- Lifts the rack arm of a slide stainer by 118 mm between two plates 159 mm apart. Datum: turret axis and the carriage's underside, x along the arm.
- Runs on two 8 mm rods at (38, ±27) with four ball bushes, 15 mm outside and 17 mm long.
- Lead nut at (38, 0): flange 22 x 3.5 mm, body 10.2 mm across above it. Two fixed 2.5 mm rods at y ±8 keep it from turning.
- If the arm lands on a hand, the nut must run on down alone and pick the carriage up again. All that comes down may press with 15 N; rack, arm, hooks, bushes and nut weigh 5.6 N.
- The arm bolts on at x 64, at heights 7.5 and 36.5 mm.
- An inductive switch faces x 26 at y 14 and needs a steel target 7 mm below the top.
- The cover round it narrows to radius 71.8 mm.
- Overhung load 920 N mm. 150 a year.

The carriage must never be driven downwards, so it only rests on the nut's flange. I mill it from aluminium 6061. At about 92 cm³ it weighs 92 x 2.7 = 250 g, and all that comes down presses with about 8 N.

- **Height:** 159 - 118 = 41 mm. That holds two bushes per rod with centres 22 mm apart, so the overhang puts 920 / 22 = 42 N on the upper pair and on the lower.
- **Bush seats:** 15.1 mm. The gap is for glue, which sets while the bushes sit on the rods and so lines them up.
- **Nut seat:** a 22.5 mm pocket, 8 mm deep, under a 10.5 mm bore. A 0.5 mm chamfer leads the nut's body back in. The guide rods pass through 3.4 mm holes.
- **Corners:** square ones at the arm's side would reach radius 75 and hit the cover. Cut back by 13 mm, they stay within 69.
- **Target:** a countersunk M5 hole takes a steel screw, flush with the face.

The part in OpenSCAD (millimetres):

```openscad
// Carriage.

$fn = 96;
eps = 0.01;

CLEAR = 3.4;  // clearance hole for M3
SINK = 11.4;  // countersink for ISO 10642, M5
STROKE = 118;
SCREW_X = 38;
RODS = [[38, -27], [38, 27]];
ROD_L = 159;
CARRIAGE_X = [26, 64];
CARRIAGE_W = 78;
CARRIAGE_CHAMFER = 13;
BUSH_D = 15;
NUT_SEAT = 8;
CARRIAGE_H = ROD_L - STROKE;
NUT_BORE = 10.5;
NUT_ROOM = 22.5;
NUT_LEAD_IN = 0.5;
NUT_GUIDES = [[SCREW_X, -8], [SCREW_X, 8]];
BUSH_GLUE = 0.1;
SENSOR_Y = 14;
TARGET = [CARRIAGE_X[0], SENSOR_Y, CARRIAGE_H - 7];  // a steel screw head for that sensor
ARM_SCREWS = [7.5, 36.5];

x0 = CARRIAGE_X[0];
x1 = CARRIAGE_X[1];
y = CARRIAGE_W / 2;
c = CARRIAGE_CHAMFER;

// Round holes to cut from an outline.
module holes(points, d) {
    for (p = points) translate(p) circle(d = d);
}

// An outline with its outer corners rounded.
module rounded(corners, r) {
    offset(r = r) offset(delta = -r) polygon(corners);
}

// A countersunk hole from the origin up along z.
module countersunk(d, sink, depth) {
    translate([0, 0, -eps]) {
        cylinder(d = d, h = depth + eps);
        cylinder(r1 = sink / 2 + eps, r2 = 0, h = sink / 2 + eps);
    }
}

difference() {
    linear_extrude(CARRIAGE_H) difference() {
        rounded([[x0, -y], [x1 - c, -y], [x1, c - y], [x1, y - c], [x1 - c, y], [x0, y]], 3);
        holes(RODS, BUSH_D + BUSH_GLUE);
        holes([[SCREW_X, 0]], NUT_BORE);
        holes(NUT_GUIDES, CLEAR);
    }

    // room for the nut, and the lead-in to its bore
    translate([SCREW_X, 0, -eps]) cylinder(d = NUT_ROOM, h = NUT_SEAT + eps);
    translate([SCREW_X, 0, NUT_SEAT - eps])
        cylinder(r1 = NUT_BORE / 2 + NUT_LEAD_IN + eps, r2 = NUT_BORE / 2 - eps, h = NUT_LEAD_IN + 2 * eps);

    for (z = ARM_SCREWS)
        translate([x1 - 10, 0, z]) rotate([0, 90, 0]) cylinder(r = 2, h = 10 + eps);

    translate(TARGET) rotate([0, 90, 0]) countersunk(5, SINK, 12);
}
```
